This rib ends the left outer wing panel at its inner seam, holds the aileron's servo and must come off together with it. x runs back from the leading edge, y outboard from the seam, z up, in mm.

- Wing section: NACA 3412, 12% thick, set 2.5° nose up, chord 272 at y = 0 and 268 at y = 22, where the outer panel's structure begins. That panel also fills the nose to x = 75.9, with a 6 mm round in the corner. Its end wall at y = 22 has a window for the servo, 15 high, from x = 114, where its middle lies at z = 4.2, to x = 184, where it lies at z = −2.0, and 2.4 mm pilot holes for thread-forming screws at x = 87, z = 4.0 and x = 188, z = −2.2.
- Tube: 8 diameter, passing through at x = 102, z = 1.5.
- Inner panel: an M3 screw comes down at x = 148, y = −10, from a boss ending at z = 4.2. The way to it is a 16.7 mm hole in that panel's end wall, centred at x = 148, z = 1.2. The screw must hold the outer panel on.
- Lead plug: 8 diameter, at x = 176, z = −0.9 in the seam.
- Hinge rod: 2.95 diameter, ends here; its line passes x = 203.5, y = 22, z = −3.7 and runs 8.9° forward going outboard.
- Servo: 30 × 10 × 33, shaft parallel to the hinge and 54 ahead, 20 mm arm hanging below the wing. Stalled, it pushes with 50 N.

25 a year.

Servo, hinge and seam all meet within 22 mm of span, at odd angles. Powder-printed PA12 gives that shape in one piece, and the hinge bore is reamed afterwards.

The rib fills the section from x = 76 back to the trailing edge. Two sunk screws, driven from the seam side, hold it to the outer panel through 3 mm floors. With the panel off the aircraft they are in plain reach. Once the hinge rod is drawn back and the servo's link undone, the rib slides off along the tube with its servo.

The servo's lugs sit on a 4.4 mm wall square to the hinge line, so arm and horn swing in the same plane. A slot lets the arm out through the lower skin.

The rod runs 11.5 mm deep in a 3 mm bore. The full 50 N gives a mean pressure of 50 / (2.95 × 11.5) = 1.47 MPa. The aileron's horn loads the rod about 3.5 mm outside the bore, 9.25 mm from the bore's middle, so the peak at the mouth is 1.47 × (1 + 6 × 9.25 / 11.5) = 8.6 MPa. Printed PA12 stands over 40 MPa. A 2 mm hole behind it takes a wire that pushes the rod out.

A tongue, 11 × 7.5 mm and 17 mm long, carries an insert for the M3 screw. Its tip slopes down by 1 mm, so it slides under the boss.

CAD program (CadQuery, mm):

```python
"""Left servo rib. x is 0 at the leading edge and negative behind it: the brief's x = 102 is -102 here.
Stations count from the aircraft's middle, with the seam at 859; the finished part has y = 0 at the seam."""

import math
import cadquery as cq

TAPPER_CLEAR = 3.2
BOND_GAP = 0.2  # on the diameter of a bonded or sliding tube
PLUG_D, PLUG_LONG = 8, 10  # plugs that mate as a panel goes on
HALF_SPAN = 1300
ROOT_CHORD = 352
TIP_CHORD = 182
CAMBER, THICKNESS, INCIDENCE, TRAILING_EDGE = 0.03, 0.12, 2.5, 1.2  # NACA 3412
RIB = 1
COLLAR = 1.3
COLLAR_LONG = 5
TAPER_Y = 470
SEAM_Y = 859
AILERON_Y = 881
SERVO_RIB_X, SERVO_RIB_R = -76, 6
RIB_SCREW_X, RIB_FLOOR, WELL_D = (-87, -188), 3, 6.2  # two sunk screws hold a servo's rib, which slides off with the servo in it
AILERON_HINGE = 0.76
OUTER_STAY = (-102, 1.5, 8, 6, 715, HALF_SPAN - 3)
REAR_DUCT, SERVO_DUCT = -148, -176  # cable ways through the ribs
RIB_HOLES = {SEAM_Y: -243, AILERON_Y: SERVO_DUCT}
LOCK_X, TONGUE_LONG, LOCK_REACH = REAR_DUCT, 17, 10  # a tongue and a screw hold each panel on
TONGUE_SIZE, TONGUE_RAMP = (11, 7.5), (2.5, 1)  # width and thickness; length and drop of the ramp that leads it under the screw's boss
LUG_D = 7
ROD_BORE = 3
REAMER_RUN = 1.5  # room for a reamer's lead at the end of a blind bore
ROD_START = (-11.5, -4)
AILERON_LINK = 54
ARM_Z = (2, 5)
SERVO_X = (-7.5, 22.5)
SERVO_HALF = 5
SERVO_LUG_X, SERVO_LUG_Z, SERVO_SCREW_X = (-13.5, 28.5), (10, 12), (-11, 26)
Y, Z = cq.Vector(0, 1, 0), cq.Vector(0, 0, 1)
FAR = 500


def both(half):
    return -half, half


def block(x, y, z, place="XY"):
    """A box between two values on each axis of a place."""
    return (
        cq.Workplane(place)
        .workplane(offset=z[0])
        .center(sum(x) / 2, sum(y) / 2)
        .rect(x[1] - x[0], y[1] - y[0])
        .extrude(z[1] - z[0])
    )


def barrel(d, z, place, points=((0, 0),)):
    """Cylinders between two heights of a place."""
    return cq.Workplane(place).workplane(offset=z[0]).pushPoints(points).circle(d / 2).extrude(z[1] - z[0])


def tube(d, y, *points):
    """Cylinders along the span, between two stations, at points (x, z)."""
    return cq.Workplane("XZ", origin=(0, y[0], 0)).pushPoints(points).circle(d / 2).extrude(y[0] - y[1])


def chord(y):
    return ROOT_CHORD + (TIP_CHORD - ROOT_CHORD) * (y - TAPER_Y) / (HALF_SPAN - TAPER_Y)


def mid(y, x):
    u = -x / chord(y)
    camber = CAMBER * chord(y) * (1 - ((u - 0.4) / (0.4 if u < 0.4 else 0.6)) ** 2)
    return cq.Vector(x, y, camber + x * math.tan(math.radians(INCIDENCE)))


def half_thickness(y, x):
    """Half the thickness, by the NACA four-digit rule."""
    u = min(max(-x / chord(y), 0), 1.01)
    return 5 * THICKNESS * chord(y) * (0.2969 * u**0.5 - 0.126 * u - 0.3516 * u**2 + 0.2843 * u**3 - 0.1036 * u**4) + u * TRAILING_EDGE / 2


def outline(y, wall):
    def skin(t):
        x = -t * t * chord(y)
        return mid(y, x) + Z * math.copysign(half_thickness(y, x), t)

    end, points = math.sqrt(1 - 9 * wall / chord(y)), []
    for k in range(-10, 11):
        way = (skin(end * k / 10 + 0.001) - skin(end * k / 10 - 0.001)).normalized()
        points.append(skin(end * k / 10) + way.cross(Y) * wall)
    return cq.Wire.assembleEdges([
        cq.Edge.makeSpline(points, parameters=list(range(21))),
        cq.Edge.makeLine(points[-1], points[0]),
    ])


def wing_body(y0, y1, wall=0):
    return cq.Workplane(obj=cq.Solid.makeLoft([outline(y0, wall), outline(y1, wall)], True))


# The aileron's hinge line, and the servo's place ahead of it
hinge_root = mid(TAPER_Y, -AILERON_HINGE * ROOT_CHORD)
hinge_tip = mid(HALF_SPAN, -AILERON_HINGE * TIP_CHORD)
axis = (hinge_tip - hinge_root).normalized()
pivot = hinge_root + axis * ((AILERON_Y - hinge_root.y) / axis.y)
ahead = mid(AILERON_Y, pivot.x + AILERON_LINK) - pivot
ahead = (ahead - axis * ahead.dot(axis)).normalized()
hinge = cq.Plane(pivot, ahead, axis)
servo = cq.Plane(pivot + ahead * AILERON_LINK, ahead, axis)

spar = OUTER_STAY[:2]
plug = (SERVO_DUCT, mid(SEAM_Y, SERVO_DUCT).z)
rib_screws = [(x, mid(AILERON_Y, x).z) for x in RIB_SCREW_X]
screw_y = AILERON_Y - RIB_FLOOR
servo_wall_x = (SERVO_LUG_X[0] - 2, SERVO_LUG_X[1] + 2)
servo_wall_z = (ARM_Z[1] + 0.6, SERVO_LUG_Z[0])


def rib_plate(y, span):
    """A rib with its lightening hole."""
    x = RIB_HOLES[y]
    return (
        cq.Workplane("XZ", origin=(0, span[0], 0))
        .rect(2 * FAR, FAR)
        .moveTo(x, mid(y, x).z)
        .circle(0.6 * half_thickness(y, x))
        .extrude(span[0] - span[1])
    )


# The room inside the skin, less all that stands in it
room = (
    wing_body(SEAM_Y - 0.01, AILERON_Y + 0.01, 1.2)
    .cut(rib_plate(SEAM_Y, (SEAM_Y - 2, SEAM_Y + RIB)))
    .cut(tube(OUTER_STAY[2] + 2 * COLLAR, (SEAM_Y - COLLAR_LONG / 2, SEAM_Y + COLLAR_LONG), spar))
    .cut(rib_plate(AILERON_Y, (AILERON_Y - RIB, AILERON_Y + 2)))
    .cut(tube(OUTER_STAY[2] + 2 * COLLAR, (AILERON_Y - COLLAR_LONG, AILERON_Y + COLLAR_LONG / 2), spar))
    .cut(tube(PLUG_D + 2 * COLLAR, (SEAM_Y - PLUG_LONG + 3, SEAM_Y + PLUG_LONG - 3), plug))
    .cut(block((SERVO_RIB_X - 1.2, 9), (SEAM_Y - 2, AILERON_Y + 2), both(40)))
    .cut(block((SERVO_RIB_X - SERVO_RIB_R, 9), (AILERON_Y - SERVO_RIB_R, AILERON_Y + 2), both(40)))
    .cut(barrel(LUG_D, (-30, 2), hinge))
    .cut(block(servo_wall_x, both(30), servo_wall_z, servo))
    .cut(tube(WELL_D + 2 * RIB, (screw_y - 50, AILERON_Y + 1), *rib_screws))
)

plan = (
    cq.Workplane(origin=(SERVO_RIB_X - FAR / 2, AILERON_Y - FAR / 2, 0))
    .box(FAR, FAR, 80)
    .edges("|Z")
    .fillet(SERVO_RIB_R)
)
piece = wing_body(SEAM_Y, AILERON_Y).cut(room).intersect(plan)

# The wall that a servo's lugs are screwed to, with a way for its arm.
piece = (
    piece.union(block(servo_wall_x, both(7.2), servo_wall_z, servo))
    .cut(block((SERVO_LUG_X[0] - 0.5, SERVO_LUG_X[1] + 0.5), both(SERVO_HALF + 0.4), (SERVO_LUG_Z[0], 30), servo))
    .cut(block((SERVO_X[0] - 0.2, SERVO_X[1] + 0.2), both(SERVO_HALF + 0.2), (ARM_Z[1], 30), servo))
    .cut(block(both(7), (0, 30), (ARM_Z[0], 30), servo))
    .cut(block(both(13), (0, 30), (ARM_Z[0] - 0.8, ARM_Z[1] + 0.6), servo))
    .cut(barrel(1.8, (ARM_Z[1], SERVO_LUG_Z[0]), servo, [(x, 0) for x in SERVO_SCREW_X]))
)

# Wells of the rib's screws, and the hinge rod's bore
piece = (
    piece.cut(tube(TAPPER_CLEAR, (screw_y, AILERON_Y), *rib_screws))
    .cut(tube(WELL_D, (screw_y - 50, screw_y), *rib_screws))
    .cut(barrel(ROD_BORE, (ROD_START[0] - REAMER_RUN, 2), hinge))
    .cut(barrel(2, (-30, 0), hinge))  # for a wire that pushes the rod out
)

# The tongue that leaves the seam, with the bore for its screw
(wide, thick), (ramp, drop) = TONGUE_SIZE, TONGUE_RAMP
tongue_z = mid(SEAM_Y, LOCK_X).z + 9 - 6
tongue = (
    cq.Workplane("YZ", origin=(LOCK_X - wide / 2, SEAM_Y, tongue_z))
    .polyline([
        (RIB / 2, -thick),
        (-TONGUE_LONG, -thick),
        (-TONGUE_LONG, -drop),
        (ramp - TONGUE_LONG, 0),
        (RIB / 2, 0),
    ])
    .close()
    .extrude(wide)
)
lock_bore = cq.Workplane(origin=(LOCK_X, SEAM_Y - LOCK_REACH, tongue_z)).circle(2).extrude(-8)

piece = (
    piece.union(tongue)
    .cut(lock_bore)
    .cut(tube(PLUG_D + BOND_GAP, (SEAM_Y - PLUG_LONG, SEAM_Y + PLUG_LONG), plug))
    .cut(tube(OUTER_STAY[2] + BOND_GAP, (OUTER_STAY[4] - 0.5, OUTER_STAY[5] + 0.5), spar))
)

result = piece.translate((0, -SEAM_Y, 0))
```
